The cabinet of a welding laser needs its top. Positions are from the left outer face, the front and the floor.

- Side walls: outer faces 660 mm apart, ending at a height of 815.
- Front and rear sheets: 1145.4 mm apart inside, ending at a height of 960, upper corners rounded to 20 mm. Side walls and front can be welded to; the rear sheet comes off.
- On the roof, four fibre holders: M5 screws at radii 202 and 248 mm round the roof's centre, every 90°. One more M5 at (579, 130).
- A 19 mm fibre comes out at (480, 1018), running front to back and rising at about 30° to the roof.
- On the right side, a hook on two M5 screws, 22 mm from the front, at heights 836 and 862. It carries 100 N, 16 mm out from the wall.
- 300 a year; no access from inside once closed.

Roof and both upper sides can be one sheet, which leaves no seam along the roof's long edges for drips to find. I laser-cut it from 1.52 mm DC01 and bend it twice. An inside radius of 18.5 mm gives the 20 mm outside that the end sheets ask for. Below the bends the sides drop 125 mm, to meet the walls at 815.

An M5 thread would get under two turns in this sheet, and nobody can reach a nut later. All eleven fixings are therefore clinch nuts in 6.4 mm holes: eight for the holders, one for the clip, two for the hook.

The fibre crosses the roof at a slant, so a round hole would not do. The opening is a slot, 30 wide and 90 long, with rounded ends for an edge grommet.

The hook's load makes 100 × 16 = 1.6 N m. Over the 26 mm between its nuts that is a pull of 62 N.

The model, in CadQuery:

```python
"""Hood."""

import cadquery as cq

THIN = 1.52
SHEET = 2.28
CLINCH = {3: (4.2, 6.3, 1.5), 4: (5.4, 7.9, 2), 5: (6.4, 8.7, 2), 6: (8.7, 11, 4)}  # self-clinching nuts: hole, body, height
CLIP_ARM = 8
CABINET_WIDE = 660
CABINET_DEEP = 1150
CABINET_HIGH = 960
HOOD_SEAM = 815
HOOD_RADIUS = 20
CRADLE_RADII = (170, 280)
FIBRE_END = (600, 130)
FIBRE_OUT, FIBRE_SLOT = (480, 1018), (30, 90)  # in the roof

BODY_Y = (SHEET, CABINET_DEEP - SHEET)
MIDDLE = CABINET_WIDE / 2
ROOF_X = (HOOD_RADIUS, CABINET_WIDE - HOOD_RADIUS)
ROOF_MIDDLE = (MIDDLE, CABINET_DEEP / 2)
CRADLE_HOLES = (CRADLE_RADII[0] + 32, CRADLE_RADII[1] - 32)
FIBRE_PLUG = 26
FIBRE_CLIP = (FIBRE_END[0] - FIBRE_PLUG / 2 - CLIP_ARM, FIBRE_END[1])
HOOK_BOLTS = [(22, 836), (22, 862)]
BEND_Z = CABINET_HIGH - HOOD_RADIUS

# the folded section, along the depth of the cabinet
hood = (
    cq.Workplane("XZ", origin=(0, BODY_Y[1], 0))
    .moveTo(0, HOOD_SEAM)
    .lineTo(0, BEND_Z)
    .tangentArcPoint((ROOF_X[0], CABINET_HIGH), relative=False)
    .lineTo(ROOF_X[1], CABINET_HIGH)
    .tangentArcPoint((CABINET_WIDE, BEND_Z), relative=False)
    .lineTo(CABINET_WIDE, HOOD_SEAM)
    .lineTo(CABINET_WIDE - THIN, HOOD_SEAM)
    .lineTo(CABINET_WIDE - THIN, BEND_Z)
    .tangentArcPoint((ROOF_X[1], CABINET_HIGH - THIN), relative=False)
    .lineTo(ROOF_X[0], CABINET_HIGH - THIN)
    .tangentArcPoint((THIN, BEND_Z), relative=False)
    .lineTo(THIN, HOOD_SEAM)
    .close()
    .extrude(BODY_Y[1] - BODY_Y[0])
)

# cradle screws
for radius in CRADLE_HOLES:
    hood = (
        hood.copyWorkplane(cq.Workplane("XY", origin=(*ROOF_MIDDLE, CABINET_HIGH)))
        .polarArray(radius, 0, 360, 4)
        .circle(CLINCH[5][0] / 2)
        .cutBlind(-2 * THIN)
    )

# fibre clip and slot
fibre_slot = cq.Sketch().rect(*FIBRE_SLOT).vertices().fillet(FIBRE_SLOT[0] / 2 - 1)
hood = (
    hood.copyWorkplane(cq.Workplane("XY", origin=(*FIBRE_CLIP, CABINET_HIGH)))
    .circle(CLINCH[5][0] / 2)
    .cutBlind(-2 * THIN)
    .copyWorkplane(cq.Workplane("XY", origin=(*FIBRE_OUT, CABINET_HIGH)))
    .placeSketch(fibre_slot)
    .cutBlind(-2 * THIN)
)

# hook bolts, in the +X side
hood = (
    hood.copyWorkplane(cq.Workplane("YZ", origin=(CABINET_WIDE, 0, 0)))
    .pushPoints(HOOK_BOLTS)
    .circle(CLINCH[5][0] / 2)
    .cutBlind(-2 * THIN)
)

result = hood
```
